Two parallel 60 mm carbon tubes, with their axes 129 mm apart, form one robot forearm, and need tying together at two places along their length. The same piece carries an 8 mm air hose beside each tube, and is held to each by a steel band 12 mm wide and 0.8 mm thick, which also goes round a separate clip on the tube's far side. Other links swing through the gap between the tubes, so nothing there may cross the plane of the two axes; the cell is washed down at 5 to 45 °C, and 100 pieces are needed a year.

Links pass between the tubes, so the tie must go round the outside. An 8 mm thick strut joins two saddles and stays 10 mm outside the plane of the axes. Each saddle is cut to the tube's 30 mm radius and ends level with the tube's outer flank.

The band runs through a curved slot, 1.4 by 12.8 mm, inside the saddle, so it can't slide off and doesn't rub the hose. The hose lies outside it in an 8 mm groove whose mouth is only about 6 mm wide, so it snaps in and needs no tie.

A mould would need curved cores for the slots, which 100 pieces a year can't pay for. Printed in PA12 powder, the slot costs nothing extra, and the nylon is soft enough not to mark the carbon. The piece is 20 mm wide along the tubes.

The part in CadQuery (millimetres):

```python
"""Hose saddle. The outer half of a collar. It spans the twin tubes and ties them together, and holds a hose beside each."""

import cadquery as cq

TIP_T = 53
LINK_GAP = 8
TUBE_D = 60
FITTING_T = TUBE_D
SADDLE_W = 20
SADDLE_OUTLINE = ((17, 24.7), (21, 30), (43, 13))
SADDLE_STRUT = (10, 18)  # between the twin tubes, on their outer side
BAND_W = 12
BAND_T = 0.8
BAND_LIFT = 3
BAND_SLOT = (BAND_T + 0.6, BAND_W + 0.8)
HOSE_D, HOSE_AT = 8, 40.5
TWIN_SPACING = TIP_T + 2 * LINK_GAP + FITTING_T


def band_path(centres, inner, outer):
    """The band runs round the tube and over the feet of its saddle and its clip."""
    path = cq.Workplane("XY")
    for offset in (outer, inner):
        height = TUBE_D + 2 * offset
        path = path.pushPoints(centres).slot2D(2 * BAND_LIFT + height, height)
    return path


centre, (inner, outer), (flank, corner) = TWIN_SPACING / 2, SADDLE_STRUT, SADDLE_OUTLINE[-1]
half = [(x, centre + y) for x, y in ((inner, 0), *SADDLE_OUTLINE, (flank, -corner), (outer, -TUBE_D / 2))]
tubes = [(0, -centre), (0, centre)]
hoses = [(HOSE_AT, -centre), (HOSE_AT, centre)]

saddle = (
    cq.Workplane("XY")
    .polyline([(x, -y) for x, y in half] + half[::-1])
    .close()
    .extrude(SADDLE_W / 2, both=True)
    .cut(cq.Workplane("XY").pushPoints(tubes).circle(TUBE_D / 2).extrude(SADDLE_W, both=True))
    .cut(cq.Workplane("XY").pushPoints(hoses).circle(HOSE_D / 2).extrude(SADDLE_W, both=True))
    .cut(band_path(tubes, 0, BAND_SLOT[0]).extrude(BAND_SLOT[1] / 2, both=True))
)

result = saddle
```
